- Keeps rain out of an upright exhaust pipe; the gas lifts it, and its weight must shut it.
- Datum: the pivot's centre. The pipe's axis is 48 mm inward and its end face 10.5 mm up. Pipe: 50 mm outside, 47 mm bore.
- Pivot: a level journal, 9.2 mm across and 3 mm long, between a flange and a washer. Its middle lies 1.25 mm to one side of the pipe's centre plane.
- Stop: a flat land on a 2 mm plate, 2.25 to 4.25 mm to the other side. At 60° open it meets a face 10.5 mm from the pivot, from 6 to 14 mm beyond it.
- Must lift below 0.5 kPa and fall shut with the pipe leaning 5° toward the hinge.
- Loads: 50 N on the lid's middle; blows on the stop up to three times a second at idle.
- Gas at up to 650 °C, rain.
- 3,000 a year.

Lid, arm and pivot lug are one piece of 2.5 mm stainless 430, so no joint has to survive the blows. It is laser cut, the lug is bent down, and the 9.5 mm eye is drilled afterwards because its place sets the stop.

The lid is 62 mm across and overhangs the pipe by 6 mm. The flap weighs 73 g, with its centre of mass 39 mm inward of the pivot and 11 mm above it. It lifts at about 28 Nmm / (1,735 mm² × 48 mm) = 0.34 kPa. It balances at 74°, 14° past the stop, which leaves room for the lean and for friction.

The arm's tail runs 15 mm past the pivot and covers nearly all of the stop's land. Beside the lug, a round relief of 3.5 mm radius avoids a sharp corner and leaves the arm 12 mm wide. There 50 N on the lid's middle gives about 140 MPa. Fatigue from the blows must be tested on an idling engine.

The model, in CadQuery:

```python
"""Flap, shut. X points up and Y outward from the pipe; the origin is on the pivot's axis in the pipe's centre plane, and the journal's middle is at Z = 1.25."""

from math import sqrt
import cadquery as cq

PIVOT_Y, LID_X = 48, 10.5  # the pivot, from the pipe's axis and from the lid's underside
FLAP_T, LID_R, LUG_R, LUG_HOLE = 2.5, 31, 10, 9.5
ARM_ABOVE, ARM_BELOW, TAIL_L, TAIL_BELOW = 9, 17, 15, 9
LUG_ROOT = -FLAP_T  # bent at a radius of one thickness, the lug lies in line with the lid's centre and doesn't cock
RELIEF_R, RELIEF_DEEP = 3.5, 2.5  # a round bend relief beside the lug, where the arm bends most as the flap strikes its stop
RELIEF_W = 2 * sqrt(RELIEF_DEEP * (2 * RELIEF_R - RELIEF_DEEP))


def flap_plate():
    """Lid and arm, about the pivot; the arm's tail runs on past the pivot as the stop."""
    plane = cq.Workplane("YZ", origin=(LID_X, 0, 0))
    lid = plane.center(-PIVOT_Y, 0).circle(LID_R).extrude(FLAP_T)
    arm = (
        plane.polyline([
            (-LUG_R, -ARM_BELOW),
            (TAIL_L, -TAIL_BELOW),
            (TAIL_L, LUG_ROOT),
            (-LUG_R - RELIEF_W, LUG_ROOT),
            (LID_R - FLAP_T - PIVOT_Y, ARM_ABOVE),
            (-PIVOT_Y, ARM_ABOVE),
            (-PIVOT_Y, -ARM_BELOW),
        ])
        .close()
        .extrude(FLAP_T)
    )
    relief = (
        plane.center(-LUG_R - RELIEF_W / 2, LUG_ROOT - RELIEF_DEEP + RELIEF_R)
        .circle(RELIEF_R)
        .extrude(FLAP_T)
    )
    return (
        lid.union(arm)
        .edges("|X")
        .filter(lambda corner: corner.Center().z < LUG_ROOT - FLAP_T)
        .fillet(FLAP_T)
        .cut(relief)
    )


lug = (
    cq.Workplane("XZ")
    .moveTo(0, 0)
    .lineTo(LID_X - FLAP_T, 0)
    .tangentArcPoint((FLAP_T, -FLAP_T))
    .lineTo(LID_X, -2 * FLAP_T)
    .lineTo(LID_X + FLAP_T, -2 * FLAP_T)
    .lineTo(LID_X + FLAP_T, -FLAP_T)
    .tangentArcPoint((-2 * FLAP_T, 2 * FLAP_T))
    .lineTo(0, FLAP_T)
    .close()
    .extrude(LUG_R, both=True)
)
lug_end = (
    cq.Workplane("XY")
    .moveTo(0, LUG_R)
    .threePointArc((-LUG_R, 0), (0, -LUG_R))
    .close()
    .extrude(FLAP_T)
)
lug_hole = cq.Workplane("XY").circle(LUG_HOLE / 2).extrude(FLAP_T)

result = flap_plate().union(lug).union(lug_end).cut(lug_hole)
```
